On top of a pool cleaning robot sits a round neck with the charge socket. The on/off control is to turn round this neck, through 180°, and nothing may pierce the sealed case.

Heights are from the floor of the recess round the neck; radii are from its axis.
- Neck: radius 20 to 20.5 mm, top at 23.5 mm.
- Inside the neck stands a reed switch, 14.3 mm off the axis, from 3.7 to 18.7 mm high. It closes at 1 mT and needs a 3 × 8 mm magnet beside it when on, and far away when off.
- A fixed collar above has a hole of radius 29 and an underside at 4.3 mm.
- Its two stops, opposite each other at radius 32.5 to 38.5, have faces 3.5 mm off the centreline, both on the same side of it.
- A foam ring, 63 × 55 × 2.5 mm, lies on the recess floor. Squeezed by 28% it gives 0.4 N m.
- Wet hands, sun, pool water.

The control is a hollow ring that carries the magnet round the neck. A boss inside holds the magnet upright at radius 24, 9.7 mm from the reed's axis when on and 38 mm away after half a turn. The boss and its bore reach 1 mm below the magnet, to 6.7 mm above the recess floor, and epoxy fills that last millimetre. Flush with the boss, the magnet's lower end would be bare to pool water, which in time rusts a neodymium magnet through its plating, and then the reed would no longer close.

A flange of radius 31.5 sits under the collar, which overlaps it by 2.5 mm and so keeps the ring down. The flange's underside is 1.8 mm above the recess floor, and that squeezes the 2.5 mm foam by 28%. A short skirt below it centres the foam. One lug, 7 mm wide, reaches radius 36 and meets the collar's stops at both ends of the 180°.

0.4 N m is 14 N at the grip's 28.5 mm radius. Thirty-six shallow flutes let wet fingers apply it, and they leave over 2 mm of wall. A pointer sunk 0.4 mm in the top shows the setting.

ASA is chosen for sun and chlorine, and the shape moulds without slides.

The part in build123d (millimetres):

```python
"""Switch ring. Z is the neck's axis, upward; the recess floor lies at Z = 250.3, not at 0."""

from functools import cache
from math import acos, sin, tan
from build123d import *

ring_r = 28.5
ring_top = 274
ring_flutes = 36
recess_z = 250.3
collar_top = 256.6
ring_foot, stop_lug = 252.1, 7
neck_r = 20
switch_magnet = (3, 8)
magnet_r = 24
magnet_z = 258
potting = 1  # epoxy under the magnet
CUT = Mode.SUBTRACT


def sketch(plane, *corners):
    """A closed outline on a plane; a third number rounds that corner."""
    points, edges, marks = [plane.from_local_coords((c[0], c[1])) for c in corners], [], []
    for k, corner in enumerate(corners):
        p = points[k]
        if len(corner) < 3:
            marks.append((p, None, p))
            continue
        u, v = (points[k - 1] - p).normalized(), (points[(k + 1) % len(points)] - p).normalized()
        half = acos(u.dot(v)) / 2
        marks.append((p + u * (corner[2] / tan(half)), p + (u + v).normalized() * (corner[2] / sin(half) - corner[2]), p + v * (corner[2] / tan(half))))
    for (a, middle, b), following in zip(marks, marks[1:] + marks[:1]):
        edges += [Edge.make_three_point_arc(a, middle, b)] if middle is not None else []
        edges.append(Edge.make_line(b, following[0]))
    face = Face(Wire(edges))
    return face if face.normal_at().dot(plane.z_dir) > 0 else Face(Wire([edge.reversed() for edge in reversed(edges)]))


def prism(plane, start, end, *corners):
    return Solid.extrude(sketch(plane.offset(start), *corners), plane.z_dir * (end - start))


def turned(plane, *corners, start=0, arc=360):
    """A section of (radius, height) corners, revolved about the plane's normal."""
    return plane * Solid.revolve(sketch(Plane.XZ, *corners), arc, Axis.Z).rotate(Axis.Z, start)


def pin(plane, u, v, start, end, d, d_end=None):
    """A boss or core pin along the plane's normal, d across at start and d_end at its end."""
    return turned(plane.shift_origin(plane.from_local_coords((u, v))), (0, start), (d / 2, start), ((d_end or d) / 2, end), (0, end))


def cored(plane, u, v, mouth, floor, d):
    """A hole with half a degree of draft, d across half way down."""
    depth = abs(floor - mouth)
    return pin(plane, u, v, mouth, floor, d + depth / 100, d - depth / 100)


def rib(plane, u0, u1, v0, v1, start, end, lean=0.0):
    """A block along the plane's normal that is smaller by lean on each side at its end."""
    (u0, u1), (v0, v1) = sorted((u0, u1)), sorted((v0, v1))
    ends = [Wire.make_polygon([(u0 + s, v0 + s, h), (u1 - s, v0 + s, h), (u1 - s, v1 - s, h), (u0 + s, v1 - s, h)]) for h, s in ((start, 0), (end, lean))]
    return plane * Solid.make_loft(ends, ruled=True)


def about_z(shape, count=2):
    return [shape.rotate(Axis.Z, 360 * k / count, transform=True) for k in range(count)]


XY = Plane.XY
XZ = Plane.XZ


@cache
def make_switch_ring():
    under = collar_top - 2.1
    with BuildPart() as ring:
        revolve(sketch(XZ, (neck_r + 0.5, ring_top), (ring_r - 0.3, ring_top, 2.5), (ring_r, under), (ring_r + 3, under), (ring_r + 3, ring_foot),
                       (27.3, ring_foot), (27.3, recess_z + 0.4), (25.8, recess_z + 0.4), (25.5, ring_top - 2.5), (neck_r + 0.5, ring_top - 2.5)), Axis.Z)
        add(about_z(pin(XY, ring_r + 2.8, 0, under + 1, ring_top + 1, 6.7, 7.3), ring_flutes), mode=CUT)  # narrow ribs remain between the flutes
        add(prism(XY, ring_top - 0.4, ring_top + 1, (-neck_r - 1.5, -2), (-neck_r - 1.5, 2), (-neck_r - 5, 0)), mode=CUT)  # pointer
        add(rib(XY, ring_r + 2, ring_r + 7.5, -stop_lug / 2, stop_lug / 2, ring_foot, under))  # stop lug
        add(pin(XY, 0, magnet_r, magnet_z - potting, ring_top - 2, 5.6, 6))  # boss for the magnet and its epoxy
        add([cored(XY, 0, magnet_r, magnet_z - potting, magnet_z + switch_magnet[1], switch_magnet[0] + 0.12), cored(XY, 0, magnet_r, magnet_z, ring_top - 2.2, 2.2)],
            mode=CUT)
    return ring.part


result = make_switch_ring()
```
